Bottles are capped on a spindle that rises through a 58 mm hole in a 2 mm steel ledge, with a motor underneath. This part turns with the spindle at 75 rpm and closes the hole, so that caps and large drops do not fall on the motor. Heights are from the ledge's top. The spindle's steel shank is 18 mm across and widens to 32 mm at +9 mm, where two M3 threads point down on a 26 mm circle. The set screw that holds the shank to the motor is at −9 mm and must stay within reach. The spindle is lowered through the hole with this part already on it. Cream is wiped off daily. Twelve a year are wanted.

It is a plain ring, turned from acetal rod and drilled in a jig. Acetal wipes clean, and if the ring ever brushes the ledge it does not scrape the paint.

The outside is 52 mm. That leaves a 3 mm gap all round, enough to lower the spindle through the hole without aiming, and too narrow for a cap.

It is 11 mm thick: it hangs from the shoulder at +9 mm and ends level with the ledge's underside at −2 mm. The gap is therefore a short upright channel, and the set screw stays clear below. The bore is 18.1 mm, an easy fit on the shank. Two 3.4 mm holes let the screws come up from below, where cream does not fill their heads.

The model, in CadQuery:

```python
"""Spindle disc. z = 0 is its underside, 2 mm below the ledge's top; SPINDLE_DISC gives its diameter, then the heights of underside and top from the floor."""

import math
import cadquery as cq

CLEAR = {2: 2.2, 2.5: 2.7, 3: 3.4, 4: 4.5, 5: 5.5, 6: 6.6, 8: 9}
SLIP = 0.05


def polar(diameter, angles):
    return [(diameter / 2 * math.cos(math.radians(a)), diameter / 2 * math.sin(math.radians(a))) for a in angles]


SPINDLE_DISC = (52, 1023, 1034)
SPINDLE_DISC_SCREWS = polar(26, (90, 270))

HUB_D = 18

diameter, bottom, top = SPINDLE_DISC

disc = (
    cq.Workplane("XY")
    .circle(diameter / 2)
    .circle(HUB_D / 2 + SLIP)
    .extrude(top - bottom)
    .faces("<Z or >Z")
    .edges()
    .chamfer(0.8)
    .faces(">Z")
    .workplane(origin=(0, 0, 0))
    .pushPoints(SPINDLE_DISC_SCREWS)
    .hole(CLEAR[3])
)

result = disc
```
